A toy car's wheel is driven through this piece, which joins it to a gearmotor's shaft; 40,000 are needed a year. Measured outward from the gearbox's face, the shaft is 15 mm long and 3.0 mm across, 2.5 over a flat on its last 10 mm; the car's side wall ends at 3.5 mm, and the wheel's hub reaches from 16.1 to 26.4 mm, with a hole for a cross axle 4.8 mm across with 1.8 mm arms, inside a rim that ends at 32.1 mm. It passes 0.06 N m at most and up to 34 N from the floor at 21.3 mm, goes on by hand after the car is closed, and should hold the shaft more firmly than the wheel holds it.

Acetal springs back after a press fit and is tough in a thin cross, and at 40,000 a year it is moulded, with a D-shaped side pin for the socket.

A 6.2 mm sleeve starts 1.8 mm outside the car's wall, which leaves room for a screwdriver to lever it off until its glue has set. Its socket is 9.7 mm deep and stops on the shaft's end. A tight fit over that whole depth would be too stiff for a hand, so most of it only guides, with 0.06 mm of play, and two lands at the floor, 1 mm wide and 2 long, grip flat and back by 0.08 in all and hold the axle while the glue sets.

The lands alone wouldn't make sure that the wheel comes off before the axle. The hub grips the cross by 0.1 mm, and with limits of ±0.04 on each moulded gripping face the shaft may be held by only 0.04 and the cross by as much as 0.18; lands tight enough to win would be too stiff for a hand. So the sleeve has a window over the shaft's round back, 2.4 mm wide and 5 long, which a core in one mould half forms by shutting on the side pin. Once the axle is home, and before its wheel goes on, the shaft is wiped clean there and the window filled with two-part epoxy paste. Epoxy sticks badly to acetal but well to steel, and sets into a key that the window's edge can't pass.

Even a hub that presses on two arms, over 5 mm, as hard as ABS bears lets go at 2 x 1.8 mm x 5 mm x 45 MPa x 0.25 of friction = 203 N. The key holds 13.9 mm² of steel x 20 MPa = 278 N, and at 203 N it presses on the window's edge, 4.0 mm², with 51 MPa, under acetal's yield. The wheel can go on at once, as a push only seats the axle on the shaft's end, but mustn't be pulled before the glue has set. From then on a worn motor is changed together with its axle. Before the axle goes into production, wheels on glued axles from the first mouldings must be pulled off with a spring balance, to check that the wheel always lets go first.

The sleeve's end is the shoulder for the hub. From there the cross runs 15.5 mm, through the hub and 5.2 beyond, and ends 0.5 mm inside the rim's edge. At the cross's root the floor load gives 34 N x 5.2 mm / 7.0 mm³ = 25 MPa, well under acetal's yield of about 65.

CAD program (FreeCAD, mm):

```python
"""Rear axle. z = 0 is the sleeve's open end, 5.3 mm outward of the gearbox's face, and z points outward; sizes named _Y are measured from the car's middle."""

import math

import FreeCAD as App
import Part
from FreeCAD import Vector

PLAY = 0.1
CROSS_D = 4.8
CROSS_ARM = 1.8
RIB = 1
LEAD = 0.3  # lead-in chamfer
SLIP = 0.06
CLUTCH_W = 1
SLEEVE_D, SLEEVE_Y, REAR_END_Y = 6.2, 33.7, 60
FLAT_GRIP, FLAT_LAND = 0.08, 2  # its D socket: how tight its lands are over the flat, and how long
GLUE_Z, GLUE_W, GLUE_L = 2.5, 2.4, 5  # the window for the glue: where it starts, its width and length
REAR_RIM_Y = 39
REAR_BOSS_BACK = 5.5
SHAFT_D = 3
SHAFT_FLAT = 2.5
SHAFT_L = 15
MOTOR_Y = 28.4  # the gearbox's face


def box(width, depth, height, z):
    """A box centred on the z axis, standing on the level z."""
    return Part.makeBox(width, depth, height, Vector(-width / 2, -depth / 2, z))


def cross_end(start, length):
    """An axle's cross end, with its lead-in."""
    arms = box(2 * CROSS_D, CROSS_ARM, length, start).fuse(box(CROSS_ARM, 2 * CROSS_D, length, start)).removeSplitter()
    inner = [e for e in arms.Edges if math.hypot(e.CenterOfMass.x, e.CenterOfMass.y) < CROSS_ARM]
    arms = arms.makeFillet(0.2, inner)
    rod = Part.makeCylinder(CROSS_D / 2, length, Vector(0, 0, start))
    tip = [e for e in rod.Edges if e.CenterOfMass.z > start + length - LEAD]
    return arms.common(rod.makeChamfer(LEAD, tip))


def d_section(d, z=0):
    """The N20 motor's D shaft, or its section grown or shrunk evenly to the diameter d."""
    r = d / 2
    y = r + SHAFT_FLAT - SHAFT_D
    x = math.sqrt(r**2 - y**2)
    left, right = Vector(-x, y, z), Vector(x, y, z)
    back = Part.Arc(left, Vector(0, -r, z), right).toShape()
    flat = Part.LineSegment(right, left).toShape()
    return Part.Face(Part.Wire([back, flat]))


SLEEVE_L = REAR_RIM_Y + REAR_BOSS_BACK - SLEEVE_Y
SOCKET_L = MOTOR_Y + SHAFT_L - SLEEVE_Y

axle = Part.makeCylinder(SLEEVE_D / 2, SLEEVE_L)
axle = axle.fuse(cross_end(SLEEVE_L, REAR_END_Y - SLEEVE_Y - SLEEVE_L))

# D socket, which guides the shaft and stops on its end
axle = axle.cut(d_section(SHAFT_D + SLIP).extrude(Vector(0, 0, SOCKET_L)))
axle = axle.cut(Part.makeCone(SHAFT_D / 2 + LEAD + PLAY, SHAFT_D / 2 - 0.6, LEAD + 0.6))

# Two short lands at its floor grip the flat and the back, so that a hand can push the axle home
land_z = SOCKET_L - FLAT_LAND
lands = box(CLUTCH_W, SHAFT_D + RIB, FLAT_LAND, land_z)
lands = lands.cut(d_section(SHAFT_D - FLAT_GRIP, land_z).extrude(Vector(0, 0, FLAT_LAND)))
axle = axle.fuse(lands)

# A window over the shaft's round back: epoxy sets in it as a key, so that the wheel comes off before the axle
axle = axle.cut(Part.makeBox(GLUE_W, SLEEVE_D, GLUE_L, Vector(-GLUE_W / 2, -SLEEVE_D, GLUE_Z)))

result = axle.removeSplitter()
Part.show(result)
```
